Three of these close on the upper end of a standing aluminium blank, 75 mm in diameter. Each is carried by a gripper jaw with a flat top of 22 mm (radial) by 14 mm and two M4 threads, 8 mm deep, 5.5 mm either side of its middle. That middle lies 30 mm from the gripper's axis when open and moves 8 mm inward; allow 1,000 N per jaw. Neighbouring blanks stand at 128 and 101 mm pitch, and one jaw points along the 128 mm rows. Obstacles begin 80 mm below the blank's end. Chips and coolant are everywhere. Six per product make 360 a year.

The gripping face must meet a radius of 37.5 mm with some jaw travel left over. I put it 14 mm outward of the jaw's middle: open it stands at 44 mm, so it touches after 6.5 of the 8 mm.

The finger is milled in profile from an aluminium block, 20 mm wide and anodised. Its foot is 8 mm thick and the tip rises to 38 mm. The M4 cap heads stand 4 mm above the foot, under the blank's end, so it takes at most 26 mm of the blank and stays above the obstacles. At full force the jaw's outer edge is the pivot, and the inner M4 screw carries about 2.1 kN.

The back reaches 57 mm out, with its corners rounded. When open that is 87 mm from the axis, and the neighbouring blanks are still cleared by 3 mm at the closest corner. The weakest place is the 8 mm foot over the jaw's outer edge: 1,000 N at the tip bends it there with about 170 MPa, against a yield of some 275.

The model, in build123d:

```python
"""Finger. Three close on a blank after 6.5 of their 8; with one along the pallet's rows, all pass its neighbours by 3."""

import math
from build123d import *

JAW = (22, 14)
JAW_SCREW_PITCH = 11
CLEAR = {3: 3.4, 4: 4.5, 5: 5.5, 6: 6.6, 8: 9, 10: 11, 12: 13.5, 16: 17.5}
X, Y, Z = Vector(1, 0, 0), Vector(0, 1, 0), Vector(0, 0, 1)
ON_BASE = (Align.CENTER, Align.CENTER, Align.MIN)
CENTRE = [(0, 0)]


def facing(origin, normal):
    """A work plane whose first axis is x, or y if it faces along x."""
    return Plane(origin=origin, x_dir=Y if abs(normal.X) > 0.5 else X, z_dir=normal)


def level(z, normal=Z):
    return facing((0, 0, z), normal)


def spots(plane, points):
    return [plane.location * Pos(*point) for point in points]


def rod(plane, d, z0, z1, points=CENTRE, mode=Mode.ADD):
    with Locations(*spots(plane.offset(z0), points)):
        Cylinder(d / 2, z1 - z0, align=ON_BASE, mode=mode)


def holes(plane, points, d, depth):
    rod(plane, d, -depth, 0, points, Mode.SUBTRACT)


def path(points, inset=0.0, closed=True):
    """Lines and arcs through corners (u, v) or (u, v, radius), moved to their left by inset."""
    at, runs = [Vector(p[0], p[1]) for p in points], []
    for k, here in enumerate(at):
        before, after = (here - at[k - 1]), (at[(k + 1) % len(at)] - here)
        if not closed and k in (0, len(at) - 1):
            runs.append([here + Z.cross((after if k == 0 else before).normalized()) * inset])
            continue
        before, after = before.normalized(), after.normalized()
        turn = math.atan2(before.cross(after).Z, before.dot(after))
        left, side = Z.cross(before + after).normalized(), math.copysign(1, turn)
        tip = here + left * (inset / math.cos(turn / 2))
        r = points[k][2] - side * inset if len(points[k]) > 2 else 0
        reach, rise = r * math.tan(abs(turn) / 2), r / math.cos(turn / 2) - r
        runs.append([tip - before * reach, tip + left * (side * rise), tip + after * reach] if r > 0 else [tip])
    edges = []
    for k, run in enumerate(runs):
        if (closed or k) and (run[0] - runs[k - 1][-1]).length > 1e-4:
            edges.append(Edge.make_line(runs[k - 1][-1], run[0]))
        if len(run) == 3:
            edges.append(Edge.make_three_point_arc(*run))
    return edges


def outline(points, inset=0.0):
    """The face inside corners that run anticlockwise."""
    return Face(Wire(path(points, inset)))


def prism(plane, face, z0, z1, mode=Mode.ADD, taper=0):
    extrude(plane.offset(z0) * face, amount=abs(z1 - z0), dir=plane.z_dir * math.copysign(1, z1 - z0), mode=mode, taper=taper)


FRONT = Plane.XZ  # (x, z), looking toward -y
FINGER_FOOT, FINGER_FACE = 8, 14
FINGER_SCREWS = [(s * JAW_SCREW_PITCH / 2, 0) for s in (-1, 1)]
reach = 57
height = 38
width = 20
heel = 14
tip = 18

with BuildPart() as claw:
    prism(FRONT, outline([(-JAW[0] / 2, 0), (reach, 0, heel), (reach, height, tip), (FINGER_FACE, height, 2), (FINGER_FACE, FINGER_FOOT, 4.2), (-JAW[0] / 2, FINGER_FOOT)]), -width / 2, width / 2)
    holes(level(FINGER_FOOT), FINGER_SCREWS, CLEAR[4], FINGER_FOOT)

result = claw.part
```
